An unmanned aircraft of up to 42 kg lands vertically on a ship's deck. This part carries both main wheels and absorbs the landing. Datum: the middle of its top mounting face; x sideways, y aft, z up.

- Fuselage: four M6 screws at x ±40, y ±15, clamping against 14 mm round spacers at z 0. The belly is 1.5 mm above z 0 at its lowest.
- Wheels: M8 axle bolts at y −35, z −220. Each wheel's spacer bears on a face at x ±462, and the tyre's middle is at x ±480.
- Landing: 0.7 m/s sink with the whole weight on these two wheels.
- Tyres are 100 mm across and have little give.
- Salt spray and rough handling.
- Build rate: 20 a year.

With hard tyres, the part itself has to be the spring. One strip from wheel to wheel does that with no pivots. It is 7075-T6 plate, 9.53 mm thick, cut by laser and bent four times.

Each leg gives about 0.1 mm per newton, so it sags 21 mm at rest, and 0.7 m/s raises the wheel load to about 2.8 times the static 206 N, or 580 N. At the bolt holes 46.8 mm of width is left: 580 N × 440 mm / 708 mm³ = 360 MPa, below a yield near 460. Plate of 6.35 mm would reach about 660 MPa.

The strip is 60 mm wide at the root, where the moment is greatest, and tapers to 44 mm at the axle. The taper also sweeps it 35 mm forward. The legs fall at 22° and then turn upright, to give the wheels a flat face. The inside bend radius is 86 mm, nine thicknesses, because this alloy cracks in tight bends.

The model, in FreeCAD:

```python
"""Main bow. Origin: the middle of the underside."""

from math import cos, radians, sin

import FreeCAD as App
import Part
from FreeCAD import Vector

CLEAR = {2.9: 3.2, 3: 3.4, 3.5: 3.8, 4: 4.5, 5: 5.5, 6: 6.6, 8: 8.4}  # clearance holes
BOW_T, BOW_R, BOW_ANGLE, BOW_FLAT, BOW_TOP, BOW_OUT = 9.53, 86, 22, 87, 270, 462
BOW_Y, BOW_W, AXLE_Y, TAB_W, BOW_BOLTS = 1190, 60, 1155, 44, (80, 30)
MAIN_WHEEL = dict(tyre=(100, 30), rim=(54, 26), bearing=(8, 22, 7), stand=5)
X, Y, Z = Vector(1, 0, 0), Vector(0, 1, 0), Vector(0, 0, 1)


def about(width, middle=0):
    return middle - width / 2, middle + width / 2


def grid(pitch, at=(0, 0)):
    return [(x, y) for x in about(pitch[0], at[0]) for y in about(pitch[1], at[1])]


def polygon(points):
    points = [Vector(*p) for p in points]
    return Part.Face(Part.makePolygon(points + points[:1]))


def shift(x):
    return App.Placement(Vector(x, 0, 0), App.Rotation())


BOW_LEG = (BOW_OUT - BOW_T - BOW_R - BOW_FLAT) / cos(radians(BOW_ANGLE))
BOW_TAB = BOW_TOP - BOW_T - BOW_R - BOW_LEG * sin(radians(BOW_ANGLE)) - MAIN_WHEEL["tyre"][0] / 2
BOW_SWEEP = AXLE_Y - BOW_Y


def bend(place, ys, angle):
    """A bend that starts at a placement, and the placement at its end."""
    section = polygon([(0, ys[0], 0), (0, ys[1], 0), (0, ys[1], BOW_T), (0, ys[0], BOW_T)])
    centre = Vector(0, 0, -BOW_R)
    solid = section.revolve(centre, Y, angle).transformed(place.toMatrix())
    return solid, place * App.Placement(Vector(0, 0, 0), App.Rotation(Y, angle), centre)


root, tip = about(BOW_W), about(TAB_W, BOW_SWEEP)

tab_end = Part.Arc(
    Vector(BOW_TAB, tip[0], 0),
    Vector(BOW_TAB + TAB_W / 2, BOW_SWEEP, 0),
    Vector(BOW_TAB, tip[1], 0),
).toShape()
tab_sides = Part.makePolygon([
    Vector(BOW_TAB, tip[1], 0),
    Vector(0, tip[1], 0),
    Vector(0, tip[0], 0),
    Vector(BOW_TAB, tip[0], 0),
])
tab = Part.Face(Part.Wire([tab_end] + tab_sides.Edges)).extrude(Z * BOW_T)
tab = tab.cut(Part.makeCylinder(CLEAR[8] / 2, BOW_T + 2, Vector(BOW_TAB, BOW_SWEEP, -1)))

flat = Part.makeBox(BOW_FLAT, BOW_W, BOW_T, Vector(0, root[0], 0))
upper_bend, leg = bend(shift(BOW_FLAT), root, BOW_ANGLE)
leg_plate = polygon([(0, root[0], 0), (BOW_LEG, tip[0], 0), (BOW_LEG, tip[1], 0), (0, root[1], 0)])
leg_plate = leg_plate.extrude(Z * BOW_T).transformed(leg.toMatrix())
lower_bend, foot = bend(leg * shift(BOW_LEG), tip, 90 - BOW_ANGLE)
tab = tab.transformed(foot.toMatrix())
half = flat.multiFuse([upper_bend, leg_plate, lower_bend, tab]).removeSplitter()

bow = half.fuse(half.mirror(Vector(0, 0, 0), X)).removeSplitter()
for x, y in grid(BOW_BOLTS):
    bow = bow.cut(Part.makeCylinder(CLEAR[6] / 2, BOW_T + 2, Vector(x, y, -1)))

result = bow
Part.show(result)
```
